The head of a delivery robot is a half-round band with a domed cap on top, both of 3 mm plastic sheet. They meet edge to edge, 1,024 mm above the floor, and such a joint neither centres the cap nor holds it. Design the part that does both, from inside. Each robot takes two, one for each side of the front.

Datum: the band's upright axis. The band's inside radius is 257 mm. The cap's outer dome has a radius of 983 mm and its crown is at 1,065 mm. A camera, 12 mm across, passes through the band at the very front, 1,013 mm up, and must stay clear. The half-round ends 90° from the front. Somebody may press on the rim with 100 N. 240 a year.

The part has to follow an upright cylinder below and a shallow dome above. Printed in nylon powder, PA12, one arc takes both faces without any tool.

Its section is a bent flange. A leg, 2.9 mm thick, reaches 15 mm down inside the band. A 3 mm lip reaches 15 mm inward under the dome, and the corner between them is thickened. Both outer faces leave 0.1 mm for glue. The leg sits in the band and the shoulder above it finds the cap, so the cap centres itself while the glue sets.

Each arc covers 82°, from 5° to 87° off the front. The 10° left free at the nose are 45 mm wide, ample for the camera, which sits at the height of the leg. The glued lap on the band is about 368 × 15 = 5,500 mm², so 100 N on the rim loads it with only 0.02 MPa.

The model, in build123d:

```python
"""Cap ledge. Laps the seam between head band and top cap from inside, and centres the cap.

Z is the band's axis, with z = 0 at the floor. The front is -Y, and the arc is drawn with its middle there; each copy is fitted turned 46 degrees
about Z, one to either side.
"""

import math
from build123d import *

R = 260  # half the width, and the radius of the nose
WALL = 3
BOND = 0.1
INNER = R - WALL
HEAD_Z1 = 1024
RIM_Z = 1030
CROWN_Z = 1065
DOME_R = (R**2 + (CROWN_Z - RIM_Z) ** 2) / (2 * (CROWN_Z - RIM_Z))
LEDGE_ARC = 82
LEDGE_LAP = 15


def under_dome(radius):
    """Height of the glue line inside the top cap."""
    return CROWN_Z - DOME_R + math.sqrt((DOME_R - WALL - BOND) ** 2 - radius**2)


outer, shoulder, inner, foot = INNER - BOND, INNER - WALL, INNER - WALL - LEDGE_LAP, HEAD_Z1 - LEDGE_LAP
with BuildPart() as ledge:
    with BuildSketch(Plane.XZ.rotated((0, 0, -90 - LEDGE_ARC / 2))):
        Polygon((outer, foot), (outer, HEAD_Z1), (shoulder, under_dome(shoulder)), (inner, under_dome(inner)), (inner, under_dome(inner) - WALL),
                (shoulder - 5, HEAD_Z1 + 2), (shoulder, HEAD_Z1 - 4), (shoulder, foot), align=None)
    revolve(axis=Axis.Z, revolution_arc=LEDGE_ARC)

result = ledge.part
```
